A shoulder-worn robot's upper body, 50 a year, carries everything else, in sun. In mm, the arch is 105 wide, outer radius 105 to 37° each way, 55 to 54°, then 55 straight; a 27.5 deep underside takes six M2.5 screws ±45 across, two 3.5° forward, 23 deep, two per tip 50.5 down, 7.5 deep. From the crown: head bearing 25x37x7, foot 11.5 up; turning ring, 46 inside, 12° lug stopping at ±85°, locked for assembly by a pin in a Ø2.8 hole 18.5 up on the switch's side; servo cradle, whose Ø36.6 sleeve holds the bearing up from below, screws ±28, 6.5 down; Ø28 speaker 23° rearward; power board (69x33, 8.4 deep) 27° forward; computer (58x49, 7.5 deep) 21 down the rear; a raised X on two Ø5 pegs ±30, tilted 28°, 24.5 down the rear; battery lid (83x24, 7.4 deep) 24.5 down the front; sideways, M8 switch 16.5 behind, 11 down, 3 mm lamp 0.5 behind, 9.5 down, USB-C 18 ahead, 13 down, on a 28x18x1.6 charger board; the bearing takes 3.6 N·m and 100 N downward, the switch 50 N.

Nearly every neighbour bolts to this piece, so it is one ASA print with the bosses grown from its skin; ASA stands the sun, and fifty a year don't pay for a mould. It is printed on its side, so that the layers follow the arch and its bending fore and aft doesn't pull them apart. A knock on the head from the side does pull across them beside the collar, where the thicker skin and the blended foot must bear it.

The skin is 2 mm, thickening to 3.4 mm at the crown, where the head's moment enters. A 10 mm deep lip stiffens each side. The collar is 45 mm across, which leaves 4 mm round the bearing, and its foot is blended. The seat is bored after printing, since a printed bore is neither round nor to size. The bearing enters from below and stops under a lip.

Behind the switch, two gussets 13 mm apart take the thumb's push and keep its 12 mm body from turning. The charger stands in a slot of its own, and the speaker sits behind a grille of 1.4 mm holes.

CAD program (CadQuery, mm):

```python
"""Outer saddle. The black skin with its collar and grille. Everything inside the saddle hangs from it.

z = 0 is the desk under the saddle's tips, so the crown lies at z = CROWN, 92.6 up. The front is +y, and the switch's side is -x.
"""

from math import cos, radians, sin, tan
import cadquery as cq

WALL, GAP = 2, 0.2
SADDLE_WIDTH, SADDLE_DEPTH = 105, 27.5
CROWN_RADIUS, SHOULDER_RADIUS, TIP_RADIUS = 105, 55, 2
CROWN_ANGLE, FLAP_ANGLE, FLAP_LENGTH = 37, 54, 55
CHEEK = 2.4
SKIN_EDGE = 1.4
CHEEK_INSIDE = SADDLE_WIDTH / 2 - CHEEK
BODY_HALF = CHEEK_INSIDE - GAP
SKIN_RUN = FLAP_LENGTH - WALL - GAP  # the skin stops inside the end walls
CROWN_SWELL, LIP_DEPTH, LIP_RELIEF = 1.4, 10, (27, 2)  # the skin thickens inward toward the collar, and a lip stiffens each side
PANEL_DEPTH, PANEL_SPAN, GUSSET = 22, (-30, 28), 24
SWITCH_SPOT, PORT_SPOT, LAMP_SPOT = (-16.5, 11), (18, 13), (-0.5, 9.5)  # y, and drop below the crown
SWITCH_BUSH = 8
SWITCH_BODY = (12, 10, 10)
LAMP_BOSS = 4.4
GRILLE_ANGLE, GRILLE_HOLE, GRILLE_RINGS = -23, 1.4, ((3.4, 6), (6.7, 12), (10, 16), (13.3, 20))
CLOSING_X, CLOSING_ANGLE, CLOSING_SEAT, TIP_SCREW_DEPTH = 45, 3.5, 4.5, 7.5
X_RUN = 24.5
X_ANGLE = 28
PEG, PEG_REACH, PEG_FLOAT = 5, 30, 0.6  # the near peg floats so much each way in its slot
PAN_STOP = 85
COLLAR = 45
COLLAR_BLEND = 2.5
RING = 50
NECK_HEIGHT = 26.5
INDEX_HOLE, INDEX_HEIGHT = 2.8, 18.5
BEARING_OUTSIDE = 37
BEARING_WIDTH = 7
OUTER_LAND = 33
BEARING_FOOT = 11.5
SEAT_FOOT = 9
BEARING_TOP = BEARING_FOOT + BEARING_WIDTH
COLLAR_TOP = 21.5
LUG_ANGLE = 12
REBATE = 40
SERVO_FOOT = -25
SERVO_OFFSET = 5.3
FLANGE_FOOT = 18.5
FLANGE_PITCH = 27.8
CRADLE_TOP = SERVO_FOOT + FLANGE_FOOT
CRADLE_SCREW_X = 28
RIB = 1.6
BOARD = 1.6
POWER_HOLES = (69, 33)
POWER_ANGLE = 27
POWER_DEPTH = 8.4
COMPUTER_HOLES = (58, 49)
COMPUTER_RUN = 21
COMPUTER_DEPTH = 7.5
USB_Y = -3.5
BATTERY_RUN = 24.5
TRAY_HOLES = (83, 24)
TRAY_SEAT = 7.4
CHARGER = (28, 18)
CHARGER_SLOT = 19.5
USB_C = (8.9, 3.2)
SPEAKER = 28
SPEAKER_DEPTH = 4.5
INSERT_HOLE, INSERT_LENGTH = {1.6: 2.6, 2: 3, 2.5: 3.5}, {1.6: 3, 2: 3, 2.5: 4}
COUNTERBORE = {1.6: 3.4, 2.5: 5.6}
PILOT = 1.8
BOSS = 7


def slant(length, angle):
    """(y, z) of a length that leans by this angle from upright."""
    return cq.Vector(length * sin(radians(angle)), length * cos(radians(angle)))


SHOULDER_OFFSET = slant(CROWN_RADIUS - SHOULDER_RADIUS, CROWN_ANGLE)
TIP_CENTRE = SHOULDER_OFFSET + slant(SHOULDER_RADIUS - SADDLE_DEPTH + TIP_RADIUS, FLAP_ANGLE) + slant(FLAP_LENGTH - TIP_RADIUS, FLAP_ANGLE + 90)
ARCH_CENTRE = cq.Vector(0, TIP_RADIUS - TIP_CENTRE.y)
CROWN = ARCH_CENTRE.y + CROWN_RADIUS


def section_point(side, angle, depth, run=0):
    """(y, z) in the saddle's section: round the crown and shoulder by an angle, then a run down the flap."""
    if angle <= CROWN_ANGLE:
        spot = ARCH_CENTRE + slant(CROWN_RADIUS - depth, angle)
    else:
        spot = ARCH_CENTRE + SHOULDER_OFFSET + slant(SHOULDER_RADIUS - depth, angle) + slant(run, angle + 90)
    return side * spot.x, spot.y


def station(angle, run=0):
    """A frame on the saddle's outer face, x across, y rearward, z inward. Angles to the front count plus."""
    return cq.Location((0, *section_point(1 if angle > 0 else -1, abs(angle), 0, run)), (1, 0, 0), 180.0 - angle)


def corners(pitch, z):
    return [cq.Location((a * pitch[0] / 2, b * pitch[1] / 2, z)) for a in (-1, 1) for b in (-1, 1)]


def on_panel(spot):
    """A plane on the switch panel with z pointing out of the saddle's side."""
    return cq.Plane(origin=(-BODY_HALF, spot[0], CROWN - spot[1]), xDir=(0, 1, 0), normal=(-1, 0, 0))


def placed(tool, places):
    """Copies of a tool in these frames."""
    return cq.Workplane().newObject([tool.val().moved(place) for place in places])


AT_GRILLE, AT_POWER = station(GRILLE_ANGLE), station(POWER_ANGLE)
AT_X, AT_COMPUTER, AT_BATTERY = station(-FLAP_ANGLE, X_RUN), station(-FLAP_ANGLE, COMPUTER_RUN), station(FLAP_ANGLE, BATTERY_RUN)
TIP_SEATS = [station(side * FLAP_ANGLE, FLAP_LENGTH - CLOSING_SEAT) * cq.Location((0, 0, TIP_SCREW_DEPTH), (1, 0, 0), side * 90.0) for side in (-1, 1)]
CLOSING_SEATS = [station(CLOSING_ANGLE) * cq.Location((0, 0, SADDLE_DEPTH - CLOSING_SEAT)), *TIP_SEATS]
CLOSING_SCREWS = [place * cq.Location((x, 0, 0)) for place in CLOSING_SEATS for x in (-CLOSING_X, CLOSING_X)]
CRADLE_SCREWS = [station(0) * cq.Location((x, 0, -CRADLE_TOP)) for x in (-CRADLE_SCREW_X, CRADLE_SCREW_X)]
COMPUTER_SCREWS = [AT_COMPUTER * spot for spot in corners(COMPUTER_HOLES, COMPUTER_DEPTH)]
TRAY_SCREWS = [AT_BATTERY * spot for spot in corners(TRAY_HOLES, TRAY_SEAT)]
POWER_SCREWS = [AT_POWER * spot for spot in corners(POWER_HOLES, POWER_DEPTH)]
SERVO_SCREWS = [(SERVO_OFFSET + side * FLANGE_PITCH / 2, 0) for side in (-1, 1)]
CHARGER_BACK = PORT_SPOT[0] - USB_C[1] / 2 - BOARD
CHARGER_EDGE = -BODY_HALF + WALL + GAP


def arch(top, bottom, run=FLAP_LENGTH, x=0, swell=0):
    """The saddle's section between two depths; its top lies deeper at the crown by the swell."""
    shoulder = (CROWN_ANGLE + FLAP_ANGLE) / 2
    section = cq.Workplane("YZ", origin=(x, 0, 0)).moveTo(*section_point(-1, FLAP_ANGLE, bottom, run))
    for side, depth, middle in ((1, top, top + swell), (-1, bottom, bottom)):
        section = (
            section.lineTo(*section_point(-side, FLAP_ANGLE, depth, run))
            .lineTo(*section_point(-side, FLAP_ANGLE, depth))
            .threePointArc(section_point(-side, shoulder, depth), section_point(-side, CROWN_ANGLE, depth))
            .threePointArc((0, CROWN - middle), section_point(side, CROWN_ANGLE, depth))
            .threePointArc(section_point(side, shoulder, depth), section_point(side, FLAP_ANGLE, depth))
            .lineTo(*section_point(side, FLAP_ANGLE, depth, run))
        )
    return section.close()


def sector(inner, outer, angle, z):
    """Part of a ring between two diameters."""

    def spot(diameter, end):
        turn = radians(end * angle / 2)
        return diameter / 2 * cos(turn), diameter / 2 * sin(turn)

    return (
        cq.Workplane("XY", origin=(0, 0, z))
        .moveTo(*spot(inner, -1))
        .threePointArc(spot(inner, 0), spot(inner, 1))
        .lineTo(*spot(outer, 1))
        .threePointArc(spot(outer, 0), spot(outer, -1))
        .close()
    )


panel = cq.Workplane(origin=(-BODY_HALF, PANEL_SPAN[0], 0)).box(WALL, PANEL_SPAN[1] - PANEL_SPAN[0], CROWN, centered=False)
# Two gussets take the thumb's push and keep the switch from turning
for side in (-1, 1):
    panel = panel.union(
        cq.Workplane("XZ", origin=(0, SWITCH_SPOT[0] + side * (SWITCH_BODY[0] + WALL + 1) / 2, 0))
        .polyline([(-BODY_HALF, CROWN), (-BODY_HALF, CROWN - GUSSET), (GUSSET - BODY_HALF, CROWN)])
        .close()
        .extrude(WALL / 2, both=True)
    )
panel = panel.intersect(arch(SKIN_EDGE, PANEL_DEPTH, x=-SADDLE_WIDTH / 2).extrude(SADDLE_WIDTH))

collar = (
    cq.Workplane(origin=(0, 0, CROWN - LIP_DEPTH))
    .circle(COLLAR / 2)
    .extrude(LIP_DEPTH + COLLAR_TOP)
    .rotate((0, 0, 0), (0, 0, 1), 90)
)
saddle = (
    arch(0, SADDLE_DEPTH, SKIN_RUN, -SADDLE_WIDTH / 2)
    .extrude(SADDLE_WIDTH)
    .union(collar)
    .edges(cq.selectors.BoxSelector((-COLLAR / 2, -COLLAR / 2, CROWN - LIP_DEPTH), (COLLAR / 2, COLLAR / 2, CROWN + GAP)))
    .fillet(COLLAR_BLEND)
)
# A rebate along each side takes the inner saddle's cheeks.
for side in (-1, 1):
    saddle = saddle.cut(arch(SKIN_EDGE, SADDLE_DEPTH + 1, FLAP_LENGTH + 1, side * BODY_HALF).extrude(side * 2 * CHEEK))
# Hollow, but for a lip along each side
saddle = saddle.cut(arch(WALL, SADDLE_DEPTH + 1, x=WALL - BODY_HALF, swell=CROWN_SWELL).extrude(2 * (BODY_HALF - WALL)))
saddle = saddle.cut(arch(LIP_DEPTH, SADDLE_DEPTH + 1, FLAP_LENGTH + 1, -SADDLE_WIDTH).extrude(2 * SADDLE_WIDTH))
saddle = saddle.cut(
    placed(
        cq.Workplane().rect(SADDLE_WIDTH, 2 * CLOSING_SEAT).extrude(LIP_DEPTH),
        [station(side * FLAP_ANGLE, FLAP_LENGTH) * cq.Location((0, 0, WALL)) for side in (-1, 1)],
    )
)
# The near lip is eased where the USB plug goes in
relief_half, relief_depth = LIP_RELIEF[0] / 2, LIP_RELIEF[1]
relief_floor = relief_half - relief_depth / tan(radians(30))
at_relief = (
    AT_COMPUTER
    * cq.Location((-BODY_HALF, USB_Y, LIP_DEPTH), (1, 0, 0), 90.0)
    * cq.Location((0, 0, 0), (0, 1, 0), 90.0)
)
saddle = saddle.cut(
    cq.Workplane(cq.Plane(at_relief))
    .polyline([(-relief_half, 0), (relief_half, 0), (relief_floor, -relief_depth), (-relief_floor, -relief_depth)])
    .close()
    .extrude(WALL, both=True)
)
saddle = saddle.union(panel)
# H7 seat of the 6805 bearing under a lip, entered from below; its mouth pilots the cradle
saddle = saddle.cut(
    cq.Workplane("XZ", origin=(0, 0, CROWN))
    .polyline(
        [
            (0, SEAT_FOOT - 1 - BEARING_TOP),
            (BEARING_OUTSIDE / 2 + 1, SEAT_FOOT - 1 - BEARING_TOP),
            (BEARING_OUTSIDE / 2 + 1, SEAT_FOOT - 1),
            (BEARING_OUTSIDE / 2, SEAT_FOOT),
            (BEARING_OUTSIDE / 2, BEARING_TOP),
            (OUTER_LAND / 2, BEARING_TOP),
            (OUTER_LAND / 2, BEARING_TOP + NECK_HEIGHT),
            (0, BEARING_TOP + NECK_HEIGHT),
        ]
    )
    .close()
    .revolve(360, (0, 0, 0), (0, 1, 0))
)
# Room for the head of the servo's outer screw
saddle = saddle.cut(
    cq.Workplane(origin=(*SERVO_SCREWS[1], CROWN + 0.4 - WALL)).circle(COUNTERBORE[2.5] / 2).extrude(-(WALL + 1))
)
# The ends of this rebate stop the rotor's lug
saddle = saddle.cut(sector(REBATE, RING, 2 * PAN_STOP + LUG_ANGLE, CROWN + BEARING_TOP).extrude(NECK_HEIGHT))
saddle = saddle.cut(
    cq.Workplane("YZ", origin=(-COLLAR / 2, 0, CROWN + INDEX_HEIGHT)).circle(INDEX_HOLE / 2).extrude(WALL, both=True)
)
# Speaker seat with four ledges
grille_plane = cq.Plane(AT_GRILLE)
saddle = saddle.union(
    cq.Workplane(grille_plane).workplane(offset=1.5).circle(SPEAKER / 2 + GAP + RIB).extrude(SPEAKER_DEPTH + 2)
)
ledges = (
    cq.Workplane(grille_plane)
    .polarArray(SPEAKER / 2, 9, 360, 4)
    .box(3, 1.4, SPEAKER_DEPTH, centered=(True, True, False))
)
saddle = saddle.cut(
    cq.Workplane(grille_plane)
    .circle(SPEAKER / 2 + GAP)
    .extrude(SADDLE_DEPTH)
    .cut(arch(-1, WALL, x=-BODY_HALF).extrude(2 * BODY_HALF))
    .cut(ledges)
)
grille = cq.Workplane(grille_plane).circle(GRILLE_HOLE / 2)
for radius, count in GRILLE_RINGS:
    grille = grille.polarArray(radius, 0, 360, count).circle(GRILLE_HOLE / 2)
saddle = saddle.cut(grille.extrude(SPEAKER_DEPTH, both=True))
# Bosses for the inner saddle, the cradle, the two boards and the battery tray
saddle = saddle.union(
    placed(cq.Workplane().rect(BOSS, BOSS).extrude(-(SADDLE_DEPTH - CLOSING_SEAT - 1)), CLOSING_SCREWS[:2])
)
for places, height in ((CRADLE_SCREWS, -CRADLE_TOP), (COMPUTER_SCREWS, COMPUTER_DEPTH), (TRAY_SCREWS, TRAY_SEAT)):
    saddle = saddle.union(placed(cq.Workplane().circle(BOSS / 2).extrude(-(height - 1)), places))
saddle = saddle.union(
    placed(cq.Workplane().rect(BOSS, 2 * (TIP_SCREW_DEPTH - WALL) + 1).extrude(-BOSS), CLOSING_SCREWS[2:])
)
for places, spare in ((CLOSING_SCREWS + CRADLE_SCREWS, 1), (COMPUTER_SCREWS + TRAY_SCREWS, 1.5)):
    saddle = saddle.cut(
        placed(cq.Workplane().circle(INSERT_HOLE[2.5] / 2).extrude(-(INSERT_LENGTH[2.5] + spare)), places)
    )
saddle = saddle.union(placed(cq.Workplane().circle(3).extrude(-(POWER_DEPTH - 2.4)), POWER_SCREWS))
saddle = saddle.cut(placed(cq.Workplane().circle(PILOT / 2).extrude(-5.5), POWER_SCREWS))
# A hole places the X, and a slot in line with it sets its angle; the X covers both
saddle = saddle.cut(
    cq.Workplane(cq.Plane(AT_X))
    .transformed(rotate=(0, 0, X_ANGLE))
    .moveTo(PEG_REACH, 0)
    .circle((PEG + GAP) / 2)
    .moveTo(-PEG_REACH, 0)
    .slot2D(2 * PEG_FLOAT + PEG + GAP, PEG + GAP)
    .extrude(WALL + GAP, both=True)
)
# Slot in which the charger stands
saddle = saddle.union(
    cq.Workplane(origin=(-BODY_HALF, CHARGER_BACK - GAP - WALL, CROWN - CHARGER_SLOT))
    .box(CHARGER[0] + 3 * WALL + 2 * GAP, WALL, CHARGER_SLOT - WALL, centered=False)
    .union(
        cq.Workplane(origin=(CHARGER_EDGE + CHARGER[0] - WALL, CHARGER_BACK - GAP, CROWN - CHARGER_SLOT))
        .box(3 * WALL + GAP, BOARD + 2 * GAP + RIB, CHARGER_SLOT - WALL, centered=False)
    )
)
saddle = saddle.cut(
    cq.Workplane(origin=(CHARGER_EDGE - GAP, CHARGER_BACK - GAP, CROWN - PORT_SPOT[1] + CHARGER[1] / 2 + 2 * GAP - CHARGER_SLOT))
    .box(CHARGER[0] + 2 * GAP, BOARD + 2 * GAP, CHARGER_SLOT, centered=False)
)
# Panel holes: USB-C receptacle, M8 switch bush, 3 mm lamp
saddle = saddle.cut(
    cq.Workplane(on_panel(PORT_SPOT)).slot2D(USB_C[0] + 2 * GAP, USB_C[1] + 2 * GAP, 90).extrude(WALL + GAP / 2, both=True)
)
saddle = saddle.cut(
    cq.Workplane(on_panel(PORT_SPOT))
    .moveTo(0, PANEL_DEPTH / 2)
    .rect(USB_C[1] + 2 * GAP, PANEL_DEPTH)
    .extrude(WALL + GAP / 2, both=True)
)
saddle = saddle.cut(cq.Workplane(on_panel(SWITCH_SPOT)).circle(SWITCH_BUSH / 2 + GAP).extrude(3 * WALL / 2, both=True))
saddle = saddle.union(cq.Workplane(on_panel(LAMP_SPOT)).circle(3).extrude(-LAMP_BOSS))
saddle = saddle.cut(cq.Workplane(on_panel(LAMP_SPOT)).circle(1.6).extrude(-LAMP_BOSS))

result = saddle
```
